- One of two arms that hold a winch's mounting plate in front of an upright aluminium plate, with a slide running between them.
- Datum: the upright plate's side edge at its front face, mid-height; x inwards, y back, z up.
- Upright plate: 9.5 mm thick. Three 1/4-20 threads in its edge at z 0, ±51. Two 8.75 mm holes through it at x 6.35, z ±25.
- Mounting plate: rear face at y −50.8, with 10.3 mm holes at x 0, z ±16.
- Keep clear: nuts with washers, 17.5 mm across, at x 19, z ±89, with room for a spanner; the slide from x 32 inwards.
- Load on each arm, at the mounting plate: 400 N down; 180 N·m forwards when the winch is wound against its stop.
- 240 a year. One piece should fit both sides.

The tipping moment decides the shape. At the upright plate it grows to about 200 N·m, so the arm is 140 mm high there. It heels on its lower end, and the upper 5/16-18 screw takes about 1.7 kN, or 50 MPa. In front, 50.8 mm of height is enough for the two 3/8-16 threads, and sloping edges join the two.

The arm is 25.4 mm thick, half in front of the plate and half beside it. The step between lies against the plate's edge, where three side screws carry the downward load. The rear screws are then left with tension only. The step also backs the thin strip of plate outside their holes.

The shape is the same above and below the middle, so turning it over makes the other side's arm. It is milled from aluminium 6061-T6 bar. The open step lets the cutter pass straight through. It is then anodised, with the threads masked.

CAD program (FreeCAD, mm):

```python
"""Bridge support."""

import FreeCAD as App
import Part
from FreeCAD import Vector

IN = 25.4
UNC4_CLEAR = 6.75  # 1/4-20
UNC5_D, UNC5_PITCH, UNC5_DRILL = 5 / 16 * IN, IN / 18, 6.55  # 5/16-18
UNC6_D, UNC6_PITCH, UNC6_DRILL = 3 / 8 * IN, IN / 16, 7.95  # 3/8-16
LARGE_DEPTH = 16
SUPPORT_DEPTH = 18.5
PLATE_T = 3 / 8 * IN
SUPPORT_L, SUPPORT_T, SUPPORT_D, SUPPORT_STEP, SIDE_PITCH, BACK_SCREW_Z = 140, IN, 2 * IN, IN / 2, 51, 25
BRIDGE_H = 2 * IN
BRIDGE_SCREW_Z = 16

# (z, y), (z, x) and (x, z) on their faces
SIDE_SCREWS = [(k * SIDE_PITCH, PLATE_T / 2) for k in (-1, 0, 1)]
BACK_SCREWS = [(z, SUPPORT_STEP / 2) for z in (-BACK_SCREW_Z, BACK_SCREW_Z)]  # in tension only, as the step backs the plate's edge beside them
BRIDGE_SCREWS = [(0, z) for z in (-BRIDGE_SCREW_Z, BRIDGE_SCREW_Z)]

profile = [
    (SUPPORT_STEP, -SUPPORT_L / 2),
    (SUPPORT_STEP, SUPPORT_L / 2),
    (-SUPPORT_STEP, SUPPORT_L / 2),
    (-SUPPORT_D, BRIDGE_H / 2),
    (-SUPPORT_D, -BRIDGE_H / 2),
    (-SUPPORT_STEP, -SUPPORT_L / 2),
]
points = [Vector(-SUPPORT_T / 2, y, z) for y, z in profile]
support = Part.Face(Part.makePolygon(points + points[:1])).extrude(Vector(SUPPORT_T, 0, 0))
support = support.cut(Part.makeBox(SUPPORT_STEP, SUPPORT_STEP, SUPPORT_L, Vector(0, 0, -SUPPORT_L / 2)))

# Side screws
for z, y in SIDE_SCREWS:
    support = support.cut(
        Part.makeCylinder(UNC4_CLEAR / 2, SUPPORT_STEP, Vector(-SUPPORT_STEP, y, z), Vector(1, 0, 0))
    )

# Tapped holes in the back
for z, x in BACK_SCREWS:
    for d, depth in ((UNC5_D, SUPPORT_DEPTH), (UNC5_DRILL, SUPPORT_DEPTH + 2 * UNC5_PITCH)):
        support = support.cut(Part.makeCylinder(d / 2, depth, Vector(x, 0, z), Vector(0, -1, 0)))

# Tapped holes in the front, for the bridge
for x, z in BRIDGE_SCREWS:
    for d, depth in ((UNC6_D, LARGE_DEPTH), (UNC6_DRILL, LARGE_DEPTH + 2 * UNC6_PITCH)):
        support = support.cut(Part.makeCylinder(d / 2, depth, Vector(x, -SUPPORT_D, z), Vector(0, 1, 0)))

result = support.removeSplitter()
Part.show(result)
```
